A worm gearbox hangs on the auger shaft in a snow blower's bucket and would turn backward round that shaft if nothing held it. Design the link that ties it to the roof. One per machine, 300 a year.

Measured from the auger's axis, the gearbox has two M10 holes 125 mm up, 42 mm ahead and 42 mm behind. A rib under the roof has one M10 hole 354 mm up and 34 mm ahead. The faces of gearbox and rib lie in one plane.

The auger's torque reaches 400 N m when it jams. The roof is a weldment and its height varies by up to 2 mm either way; the link must not force the shafts out of line. It works in wet, salty snow.

400 N m at 354 mm is 1,130 N across the top hole. Since all three joints share a plane, a flat plate does the job: 5 mm mild steel, laser cut and powder coated.

It is a triangle, because the bending grows from the top bolt down to the pair. With 15 mm of metal round each bolt's centre, the highest stress lies about 82 mm below the top, where the plate is 60 mm wide: 1,130 x 82 / (5 x 60² / 6) = 31 MPa. Two lower bolts make plate and gearbox one piece; a single one would only be a hinge.

The top hole is a slot, 4 mm longer than it is wide and upright. It takes up the roof's height, while the load pulls across it. The bolts are tightened last, with the shafts running free.

The model, in CadQuery:

```python
"""Stay. Its slot takes up the height of the welded roof; its bolts are tightened last, with the shafts running free.
The auger's axis lies at x = 12, z = 248; ahead is -x and up is +z."""

import math
import cadquery as cq

SIDES = (-1, 1)  # ahead, behind
CLEAR = {3: 3.4, 4: 4.5, 5: 5.5, 6: 6.6, 8: 9, 10: 11, 12: 13, 16: 16.5}
LUG_H_PIN = 29
SHELL_T = 2.5
SHELL = [(-120, 648), (-98, 660), (20, 621), (219, 327), (231, 256), (221, 181), (188, 120), (155, 85), (118, 64)]
AUGER = (12, 248)
EAR_UP = 125
EAR_BOLTS = 84
STAY_T = 5
STAY_EDGE = 15
STAY_DOWN = 90
STAY_SLOT = 4


def polar(radius, angle, centre=(0, 0)):
    return centre[0] + radius * math.cos(math.radians(angle)), centre[1] + radius * math.sin(math.radians(angle))


def heading(a, b):
    return math.degrees(math.atan2(b[1] - a[1], b[0] - a[0]))


def on_facet(k, down, out=0):
    """A point of the bucket's back: so far down its k-th facet and so far outside it."""
    way = heading(SHELL[k], SHELL[k + 1])
    return polar(out, way + 90, polar(down, way, SHELL[k]))


STAY_TOP, STAY_FEET = on_facet(1, STAY_DOWN, -SHELL_T - LUG_H_PIN), [(AUGER[0] + s * EAR_BOLTS / 2, AUGER[1] + EAR_UP) for s in SIDES]

stay = (
    cq.Workplane("XZ")
    .polyline([*STAY_FEET, STAY_TOP])
    .close()
    .offset2D(STAY_EDGE, "arc")
    .extrude(STAY_T)
    .pushPoints(STAY_FEET)
    .circle(CLEAR[10] / 2)
    .cutThruAll()
    .pushPoints([STAY_TOP])
    .slot2D(STAY_SLOT + CLEAR[10], CLEAR[10], 90)
    .cutThruAll()
)

result = stay
```
